- The round wall of a chamber in which wafers are rinsed with deionised water, spun and dried. It must add no ions or particles.
- Datum: axis and mouth. The axis falls 10 degrees to the rear.
- Mouth: flush in a faceplate with a 290.2 mm hole. An inflatable door seal presses on a 286 mm bore with 1.5 bar, over the first 19 mm.
- Rear: butts on a flat plate 280 mm behind the mouth.
- Below: a drain trough, 80 mm wide inside, from 6 mm behind the mouth to the rear plate.
- Two spray pads, 36 x 190 mm, let in flush with the bore 30 degrees either side of the top; a boss with a 20 mm spigot at the top. All are centred 160 mm behind the mouth.
- Outside: two heating blankets, 192 x 200 mm, 290 W together, 70 °C.
- Inside: a rotor of 270 mm.
- Quantity: 80 a year.

The wall must pass heat inward, stay clean in pure water and give the seal a true bore. I use 2 mm 316L, which just fills the space between the seal's bore and the faceplate's hole. The blankets put 290 W through 0.077 m², so the wall costs only about 0.5 K; plastic would keep much of that heat outside. The seal stretches the mouth with 0.15 x 143 / 2 = 11 MPa.

The plain blank is rolled, closed by one weld and rolled true again; only then are the openings laser-cut, on a rotary axis. Cut first, the pads' windows would leave 90 of the 280 mm to bend and the drain opening 28 mm, and the bore would kink there. The shell is electropolished once the bowl is welded together.

The seam lies at the bottom, where the drain opening removes all but 28 mm of it. That rest crosses the seal's path and must be dressed flush. The opening is 76 mm wide, inside the trough's walls, and starts 9 mm behind the seal's band.

The pads' windows measure 36.2 x 190.2 mm at the bore and the boss's hole 20.2 mm: 0.1 mm a side for fitting and welding.

The part in CadQuery (millimetres):

```python
"""Bowl shell. The mouth lies on z = 0, the rear points to +Z and the top to +Y."""

import math
import cadquery as cq


def sin(angle):
    return math.sin(math.radians(angle))


def cos(angle):
    return math.cos(math.radians(angle))


def polar(radius, *angles):
    return [(radius * cos(a), radius * sin(a)) for a in angles]


WELD_PLAY = 0.2
FACE_Y = 22
BOWL_BORE = 286
BOWL_WALL = 2
BOWL_L = 280
BOWL_R = BOWL_BORE / 2 + BOWL_WALL
SUMP_W = 76
SUMP_FROM = 28
SPRAY_ANGLE, SPRAY_Y = 30, 182  # seen from the mouth: water at one o'clock (-X), nitrogen at eleven
MANIFOLD = (36, 190, 24)
BOSS_HOLE = 20

spread = math.degrees(math.asin((MANIFOLD[0] + WELD_PLAY) / BOWL_BORE))

# rolled; the seam lies at the bottom
shell = cq.Workplane("XY").circle(BOWL_R).circle(BOWL_BORE / 2).extrude(BOWL_L)
sump = (
    cq.Workplane("XY", origin=(0, -BOWL_R, SUMP_FROM))
    .rect(SUMP_W, 40)
    .extrude(BOWL_L - SUMP_FROM)
)
shell = shell.cut(sump)

# windows for the manifolds' pads
for middle in (90 - SPRAY_ANGLE, 90 + SPRAY_ANGLE):
    window = (
        cq.Workplane("XY", origin=(0, 0, SPRAY_Y - FACE_Y))
        .polyline(
            polar(BOWL_R / 2, middle + spread, middle - spread)
            + polar(2 * BOWL_R, middle - spread, middle + spread)
        )
        .close()
        .extrude((MANIFOLD[1] + WELD_PLAY) / 2, both=True)
    )
    shell = shell.cut(window)

boss_hole = (
    cq.Workplane("XZ", origin=(0, BOWL_R + 1, SPRAY_Y - FACE_Y))
    .circle((BOSS_HOLE + WELD_PLAY) / 2)
    .extrude(6)
)
shell = shell.cut(boss_hole)

result = shell
```
